Where a gantry robot's beam rests on its right upright, the box section must keep its shape. The carriage hangs on the front wall and tries to push the section out of square.

Requirements, with lengths from the beam's right end:
- Tube: 350 x 250 mm outside, 8 mm wall, 12 mm inside corner radius.
- The inside sizes vary by up to 2.5 mm. A seam bead up to 2 mm high may run along the roof or the back wall.
- The supporting foot plate under the tube reaches from the end to 299 mm in. The piece stands 278 mm in, just over the foot's inner edge.
- It goes in through the open end and is fixed from there.
- Twist at this place: up to 2.5 kN m.
- The beam is later heated to 600 °C.
- Volume: 60 a year.

A flat plate, welded to the front wall and the floor, holds the corner between them square. Its shorter welded edge is 179 mm long between the clipped corners. Even if the whole twist bent that edge, 6 mm of S235 would see 2.5 x 10⁶ / (6 x 179² / 6) = 78 MPa, which it carries.

The plate measures 329 x 229 mm, 5 mm less than the nominal bore each way. It is pushed against the floor and the front wall and welded to those two: the front wall takes the carriage, the floor passes the load to the foot. The 5 mm left at the roof and back takes up the tube's 2.5 mm and the seam's 2 mm, so no plate has to be ground to fit.

Square corners would hit the 12 mm radii. They are clipped by 25 mm, which also leaves room to end the welds. Laser cutting gives the whole outline.

The model, in CadQuery:

```python
"""Beam stiffener, drawn flat about its own centre: x runs from the tube's front wall to its back, y up, z toward the beam's right end.
The face at z = 0 stands 284 mm in from that end, the other face 278 mm."""

import cadquery as cq

BEAM_D = 350
BEAM_H = 250
BEAM_WALL = 8
END_CAP_T = 6
STIFFENER_CLIP = 25
STIFFENER_GAP = 5  # welded to the tube's floor and front wall; clear of its roof and back, for its tolerance and its seam

STIFFENER = (BEAM_D - 2 * BEAM_WALL - STIFFENER_GAP, BEAM_H - 2 * BEAM_WALL - STIFFENER_GAP)
thick = END_CAP_T

result = (
    cq.Workplane("XY")
    .rect(*STIFFENER)
    .extrude(thick)
    .edges("|Z")
    .chamfer(STIFFENER_CLIP)
)
```
